This is the lower disc of a pipette stand's rotor. Wet pipettes stand in it on their tips and drain through it, and it carries the whole rotor. Heights are from the fixed ring it turns on, which is 20 to 22 mm across; a 19 mm post rises through the middle.

- A 24 mm polypropylene sleeve is pushed in from above by hand. Its end sits at 5 mm and tapers 1 in 20 on the diameter to 23 mm; its bore is 20 mm. A notch in one side, 4 mm wide and 9 mm deep, drives it. Leave 3 mm to go deeper.
- A grid 170 mm up holds the barrels in four rings, between radii 26–41, 43–56, 57–73 and 75–87 mm.
- Tips are 2.5 to 6 mm across; 98 pipettes weigh 20 N, and a hand on the grid can add 20 N.

Drips are caught out to 111 mm radius. Washed in bleach, autoclaved at 121 °C. 20,000 a year.

Tips of any size have to find a drain wherever they land, so the tray has four V troughs running all round, at radii of 35, 50, 65 and 78.5 mm, under the four rings of barrels. Their slopes centre the tip over a 1.6 mm slot, too narrow for a 2.5 mm tip to pass.

Bridges tie the trough walls together. Their tops are ridged, so that a tip or a drop slides off into a slot.

The hub reaches 3.5 mm below the troughs and runs on the ring, with a 20 mm hole round the post. Above a 2 mm shoulder, the socket grips the sleeve's taper over 13.5 mm with 0.045 mm of interference and leaves 3 mm below it. A 3.8 mm key stands in the notch.

It is moulded in polypropylene for the bleach and steam. The corrugated section keeps the trough walls thin, and the slots form where the two mould halves meet, without slides. Two low round pads mark the deck.

The part in CadQuery (millimetres):

```python
"""Drain tray; z = 0 is the bottom of the troughs, 3.5 mm above the ring it turns on.

BOSS_TOP (the ring), TRAY_Z and SLEEVE_Z are heights from the foot of the stand.
"""

from math import radians, tan
import cadquery as cq

DRAFT = tan(radians(1))
EDGE = 0.3
TAPER, TAPER_L = 1 / 20, 20  # on the diameter
SLEEVE_PRESS = 0.045
DRAW = 3  # room for a tube to go deeper, which takes up scatter and creep
KEY_W, KEY_L, KEY_DRAFT = 3.8, 4, 0.5  # the hub's key, which stands in the sleeve's notch
SLEEVE_D = 24
BOSS_TOP = 30.5
ROOT_R = 0.5
HUB_D, JOURNAL_D = 28, 20
SHOULDER = 2  # floor of the sleeve's socket
TRAY_D, TRAY_H, RIM_W, RIM_LAND = 179, 16, 3, 0.5
SLOTS = (14, 21, 24, 35)
FIRST_WEB = -90  # one bridge of each trough faces the front, -Y
TROUGH_R = (35, 50, 65, 78.5)
CREST_R, CREST_H, CREST_W = (43, 58, 73), 15, 0.8
GROOVE_R, GROOVE_H, GROOVE_W = (43, 58, 72.5), 10.5, 1  # coring under the crests, its depth
FOOT_W, SLOT_W = 4.8, 1.6
BRIDGE_W, BRIDGE_H, BRIDGE_DRAFT = 2, 3, 2
ROOF_H, ROOF_ANGLE = 1, 35  # sheds tips and drops into the slots
DECK_D, DECK_UNDER_D, DECK_WALL = 56, 54, 2.5
HUB_DROP, HUB_END_R, HUB_ROOT_D = 3.5, 1.5, 28.6
PAD_D, PAD_H, PAD_R, PAD_ANGLE = 10, 0.4, 20, 22
TRAY_Z = BOSS_TOP + HUB_DROP
SLEEVE_Z = BOSS_TOP + SHOULDER + DRAW


def taper_r(d, z):
    """The radius of a tube's taper, z from its end."""
    return (d - (TAPER_L - z) * TAPER) / 2


def revolved(points):
    """The solid of revolution about Z of a profile given as (r, z)."""
    return cq.Workplane("XZ").polyline(points).close().revolve(360, (0, 0, 0), (0, 1, 0))


def socket(d, floor, mouth):
    """The room for a tube whose end lies at z = 0; a key rises from its floor on the +x side."""
    room = revolved([(0, floor), (taper_r(d, floor), floor), (taper_r(d, mouth), mouth), (0, mouth)])
    key = (
        cq.Workplane("XY", origin=((JOURNAL_D + EDGE) / 2, 0, floor))
        .rect(KEY_W, KEY_W, centered=(False, True))
        .extrude(KEY_L - floor, taper=KEY_DRAFT)
    )
    return room.cut(key)


def tray_underside():
    """The tray's corrugated underside as (r, z), from the end of the hub to the rim."""
    feet = [(r + side * FOOT_W / 2, 0) for r in TROUGH_R for side in (-1, 1)]
    grooves = [(r + side * GROOVE_W / 2, GROOVE_H) for r in GROOVE_R for side in (-1, 1)]
    return [(HUB_D / 2 - (deck + HUB_DROP) * DRAFT, -HUB_DROP), (HUB_ROOT_D / 2, deck), (DECK_UNDER_D / 2, deck),
            *sorted(feet + grooves), (TRAY_D / 2, TRAY_H - RIM_LAND)]


deck = CREST_H - DECK_WALL
r, journal, seat = TRAY_D / 2, JOURNAL_D / 2, SLEEVE_Z - TRAY_Z
inner_lips = [DECK_D / 2, *(crest + CREST_W / 2 for crest in CREST_R)]
outer_lips = [*(crest - CREST_W / 2 for crest in CREST_R), r - RIM_W]

narrowing = 2 * BRIDGE_H * tan(radians(BRIDGE_DRAFT))
bridge = (
    cq.Workplane("XY")
    .rect(2 * FOOT_W, BRIDGE_W)
    .extrude(BRIDGE_H, taper=BRIDGE_DRAFT)
    .faces(">Z")
    .workplane()
    .rect(2 * FOOT_W - narrowing, BRIDGE_W - narrowing)
    .extrude(ROOF_H, taper=ROOF_ANGLE)
)

tray = revolved([*tray_underside(), (r, TRAY_H), (r - RIM_W + EDGE, TRAY_H), (r - RIM_W, CREST_H),
                 (journal, CREST_H), (journal, -HUB_DROP)])
tray = tray.edges("<Z").edges(cq.selectors.RadiusNthSelector(-1)).fillet(HUB_END_R)
tray = (
    tray.edges("%CIRCLE")
    .filter(lambda e: abs(e.Center().z - deck) < 0.01)
    .fillet(ROOT_R)
)
tray = tray.cut(socket(SLEEVE_D - SLEEVE_PRESS, -DRAW, CREST_H - seat).translate((0, 0, seat)))

# Four V troughs, open below; low ridged bridges tie their walls between the drain slots
for mid, inner, outer, count in zip(TROUGH_R, inner_lips, outer_lips, SLOTS):
    trough = revolved([(mid - SLOT_W / 2, 0), (mid + SLOT_W / 2, 0), (outer, CREST_H), (inner, CREST_H)])
    bridges = (
        cq.Workplane("XY")
        .polarArray(mid, FIRST_WEB, 360, count)
        .eachpoint(lambda loc: bridge.val().moved(loc))
    )
    tray = tray.cut(trough.cut(bridges))

pads = (
    cq.Workplane("XY", origin=(0, 0, CREST_H))
    .polarArray(PAD_R, PAD_ANGLE, 360, 2)
    .circle(PAD_D / 2)
    .extrude(PAD_H)
)
result = tray.union(pads)
```
